In an electric gripper, a small upright screw hangs in two 5 x 11 x 5 mm ball bearings, and this part holds them in a flange plate. Heights count from the plate's underside. The plate is 6 mm thick with a 15 mm bore. The bearings must fill the height from −4.5 to +5.5 mm. A gear turns above +8 mm, and the screw's nut rises to −8 mm. A motor stands beside the screw, 10 mm from its axis. On top of the bearings the screw carries a 6.8 mm snap ring, which needs room to turn. Closing the gripper pushes the screw up with 80 N, at most 150 N; opening it pulls down, normally with much less. The screw goes in from below with its bearings on it. Production is 50 a year.

The strong push is upward, so solid metal takes it and the weaker pull is left to a snap ring. At the top a lip narrows the bore to 9 mm over the bearings, which still clears the screw's ring. At 150 N the 1.5 mm lip is sheared with 150 / (π × 11 × 1.5) = 2.9 MPa. An 18 mm collar passes the push on to the plate's underside and stays 1 mm from the motor.

From below, the bearings enter a press-fit bore and an inner snap ring holds them, in a groove of 11.4 mm diameter.

Above the collar the outside is 14.96 mm, for retaining compound in the 15 mm bore. The glued area of about 280 mm² sees only 0.5 MPa even if opening takes the full 150 N. The cup reaches 7 mm either side of the underside, 1 mm from gear and nut, and is turned from 6061 bar.

The model, in build123d:

```python
"""Bearing cup, upright, its lower end at z = 0: the plate's underside lies at z = 7.

The constants in _Z count from a datum 161 mm below that underside.
"""

from build123d import *

FIT = 0.04  # play of a pilot, taken off the shaft
SEAT_GRIP = 0.01
LEAD_IN = 0.3
FLANGE_Z = 182
GRIP_STANDOFF = 15
GEAR_FLANGE = (32, 65, 6)
GEAR_FLANGE_TOP = FLANGE_Z - GRIP_STANDOFF
GEAR_FLANGE_Z = GEAR_FLANGE_TOP - GEAR_FLANGE[2]
B685 = (5, 11, 5)
CUP_D, CUP_Z, CUP_H, CUP_COLLAR_D, CUP_LIP_D = 15, 154, 14, 18, 9
GRIP_BEARING_Z = CUP_Z + 2.5
INNER_CLIP = (11.4, 8.8, 1)


def outline(points, plane=Plane.XY, ease=fillet):
    """A face through corners (x, y); a third value rounds that corner."""
    with BuildSketch(plane) as sketch:
        Polygon(*[p[:2] for p in points], align=None)
        for x, y, size in (p for p in points if len(p) > 2):
            ease(sketch.vertices().sort_by_distance((x, y, 0))[0], size)
    return sketch.sketch


def section(points):
    """Half of a turned piece: corners (diameter, z); a third value chamfers that corner."""
    return outline([(p[0] / 2, *p[1:]) for p in points], Plane.XZ, chamfer)


d, collar, seat = CUP_D - FIT, GEAR_FLANGE_Z - CUP_Z, GRIP_BEARING_Z - CUP_Z
bore, lip, groove = B685[1] - SEAT_GRIP, seat + 2 * B685[2], seat - INNER_CLIP[2] - 0.1
with BuildPart() as piece:
    revolve(section([(bore, 0, LEAD_IN), (CUP_D, 0, LEAD_IN), (CUP_D, collar - 1.5), (CUP_COLLAR_D, collar - 1.5), (CUP_COLLAR_D, collar), (d, collar), (d, CUP_H, 0.5), (CUP_LIP_D, CUP_H),
                     (CUP_LIP_D, lip), (bore, lip), (bore, seat), (INNER_CLIP[0], seat), (INNER_CLIP[0], groove), (bore, groove)]), Axis.Z)

result = piece.part
```
